Four gear wheels in a clockwork toy each turn on a spindle of this kind, which runs in both side plates. One spindle design must suit both wheel positions. Levels are in mm from the body's middle plane.

- Plate inner faces are at -7.0 and +7.0. The bearings are 2.1 in diameter and reach out to 8.1 on each side. Total end float is 0.3.
- The wheels are steel, 1.0 thick with a 2.8 bore. Three positions in each toy need the wheel from -3.2 to -2.2, and the fourth needs it from -4.8 to -3.8.
- The wheels must stay square on so short a seat.
- Tooth forces add up to 97 N across the spindle at worst.
- Moving feet pass 15 from the middle plane.
- Oiled, indoors; no hardening. 120,000 a year.

At 120,000 a year this is a cold-heading job: C10C wire, pivots extruded and a collar upset, then nickel plated against rust.

The collar is the main feature. It fills the gap between the two wheel positions, from -3.8 to -3.2, with a knurled seat on each side. A wheel pressed on from the left or the right lands at its own level, and the 4.2 mm collar holds it square, which a 1 mm seat can't do alone. The knurls stand at 2.9 mm, so they grip the 2.8 mm bore, and the plain body lets a wheel slide up to them.

The 2.8 mm body ends 0.15 mm short of each plate and so sets the float. The pivots are 2.0 mm and run out to 9.5, past the bearings. Worst bending is with the wheel nearer the middle: 97 × 4.3 × 9.7/14 = 289 N mm, or 134 MPa in the body, which soft steel carries.

The model, in build123d:

```python
"""Idler spindle. Takes an idler on the left of its collar, or the transfer wheel on the right."""

from build123d import *

SHEET = 0.5
HALF_WIDTH = 7.5
INSIDE = HALF_WIDTH - SHEET
END_PLAY = 0.3
HUB_END = INSIDE - END_PLAY / 2
TRANSFER_LAYER = (-4.8, -3.8)
IDLER_LAYER = (-3.2, -2.2)
SPINDLE_D, SPINDLE_LENGTH, SPINDLE_CHAMFER = 2, 19, 0.2
IDLER_BODY_D, IDLER_COLLAR_D, IDLER_SEAT = 2.8, 4.2, 1.4  # a collar with a knurled seat on each side
KNURL_RISE = 0.1  # a straight knurl is drawn as a plain band over its crests
LEAD_IN = 0.2
LEFT, RIGHT = 1, -1


def rounded_outline(corners):
    """A face through corners (x, y) or (x, y, radius)."""
    with BuildSketch(mode=Mode.PRIVATE) as outline:
        Polygon(*[c[:2] for c in corners], align=None)
        for x, y, *radius in corners:
            if radius and radius[0]:
                fillet(outline.vertices().sort_by_distance((x, y, 0))[0], radius[0])
    face = outline.face()
    return face if face.normal_at().Z > 0 else -face


def turned(profile):
    """A solid about Z through the corners (radius, z) or (radius, z, fillet)."""
    with BuildPart(mode=Mode.PRIVATE) as part:
        with BuildSketch(Plane.XZ):
            add(rounded_outline(profile))
        revolve(axis=Axis.Z)
    return part.part


IDLER_COLLAR = (TRANSFER_LAYER[1], IDLER_LAYER[0])


def idler_spindle_profile():
    """Pivots, a body that sets the end play, and a collar with a knurled seat on each side."""
    r, body, crest, collar = SPINDLE_D / 2, IDLER_BODY_D / 2, (IDLER_BODY_D + KNURL_RISE) / 2, IDLER_COLLAR_D / 2
    end, c = SPINDLE_LENGTH / 2, SPINDLE_CHAMFER

    def half(way, face):
        return [(collar, face), (crest, face), (crest, face + way * (IDLER_SEAT - LEAD_IN)), (body, face + way * IDLER_SEAT),
                (body, way * HUB_END), (r, way * HUB_END), (r, way * (end - c)), (r - c, way * end), (0, way * end)]

    return half(RIGHT, IDLER_COLLAR[0])[::-1] + half(LEFT, IDLER_COLLAR[1])


with BuildPart() as spindle:
    add(turned(idler_spindle_profile()))

result = spindle.part
```
